Fixed on a small servo motor's shaft, this gear passes the motor's 6.5 mN·m stall torque to a plastic wheel and runs at up to 14,600 rpm, greased. The shaft is 2.01 mm across (r6) and ends 3.9 mm in front of the motor's face, of which the first 1.4 mm lies inside the motor's boss; the wheel has 46 teeth of module 0.3, 20° pressure angle and -0.42 profile shift, its axis is 9 mm away, and its 1 mm face lies 2.3 to 3.3 mm in front of the motor's face. The gear enters through a 5.5 mm bore together with the motor and turns under a roof 4.3 mm from that face; 50,000 are needed a year.

With 46 teeth of module 0.3 at 9 mm centres, the pinion must have 14 teeth. At 20° a 14-tooth gear would be undercut, so I shift the profile by +0.3. The tips are then 4.98 mm across and still pass the 5.5 mm bore.

I choose free-cutting brass C360. The blank is turned and reamed from bar in one chucking and then hobbed on its bore, so the teeth run true to the shaft. That matters at 14,600 rpm.

The bore is 2.00 mm, reamed to H6 (+0.006/0), which gives 0.004 to 0.016 mm of press on the r6 shaft (2.010 to 2.016 mm), and 0.8 mm of brass remains under the tooth roots to carry it. A 0.1 mm chamfer at one end starts the press.

The length is 2 mm, twice the wheel's face. It gives the press fit its grip and covers the wheel wherever it floats. Tooth force at stall is only 6.5 / 2.1 = 3.1 N.

CAD program (build123d, mm):

```python
"""Motor pinion.

Z runs away from the motor. The origin is in the chamfered end, 1.9 mm in front of the motor's face; the other end is flush with the shaft's end.
"""

import math
from collections import namedtuple
from build123d import *

Form = namedtuple("Form", "module pressure shift thinning")
Spur = namedtuple("Spur", "module pressure shift thinning teeth face")


def gear_pair(form, pinion, wheel, sunk=0, thinner=0):
    """Pinion and wheel of one stage, each from (teeth, face width). The wheel's teeth lie deeper (sunk), or are thinner, by so many modules."""
    return Spur(*form, *pinion), Spur(*form._replace(shift=-form.shift - sunk, thinning=form.thinning + thinner), *wheel)


MOTOR_PINION, FIRST_WHEEL = gear_pair(Form(0.3, 20, 0.3, 0.08), (14, 2), (46, 1), sunk=0.12)
PINION_BORE, PINION_CHAMFER = 2, 0.1


def tip_radius(gear):
    return gear.module * (gear.teeth / 2 + 1 + gear.shift)


def polar(radius, degrees):
    return radius * math.cos(math.radians(degrees)), radius * math.sin(math.radians(degrees))


FLOOR = (Align.CENTER, Align.CENTER, Align.MIN)


def spur_outline(gear):
    """Involute teeth with a full round root; one tooth points along +X."""
    m, z, pressure = gear.module, gear.teeth, math.radians(gear.pressure)
    base, tip, root = m * z / 2 * math.cos(pressure), tip_radius(gear), m * (z / 2 - 1.25 + gear.shift)
    foot = root + 0.22 * m
    start = max(base, foot)

    def half_angle(radius):
        roll = math.acos(min(base / radius, 1))
        at_pitch = (math.pi / 2 + 2 * gear.shift * math.tan(pressure) - gear.thinning) / z
        return math.degrees(at_pitch + math.tan(pressure) - pressure - math.tan(roll) + roll)

    with BuildSketch() as outline:
        with BuildLine():
            for k in range(z):
                middle, pitch = k * 360 / z, 360 / z
                for side in (-1, 1):
                    flank = [polar(r, middle + side * half_angle(r)) for r in (start + (tip - start) * (i / 4) ** 1.5 for i in range(5))]
                    Spline(*flank)
                    if start > foot:
                        Line(polar(foot, middle + side * half_angle(start)), flank[0])
                ThreePointArc(polar(tip, middle - half_angle(tip)), polar(tip, middle), polar(tip, middle + half_angle(tip)))
                ThreePointArc(polar(foot, middle + half_angle(start)), polar(root, middle + pitch / 2), polar(foot, middle + pitch - half_angle(start)))
        make_face()
    return outline.sketch


with BuildPart() as pinion:
    extrude(spur_outline(MOTOR_PINION), amount=MOTOR_PINION.face)
    with Locations((0, 0, MOTOR_PINION.face)):
        Hole(PINION_BORE / 2)
    Cone(PINION_BORE / 2 + PINION_CHAMFER, PINION_BORE / 2, PINION_CHAMFER, align=FLOOR, mode=Mode.SUBTRACT)

result = pinion.part
```
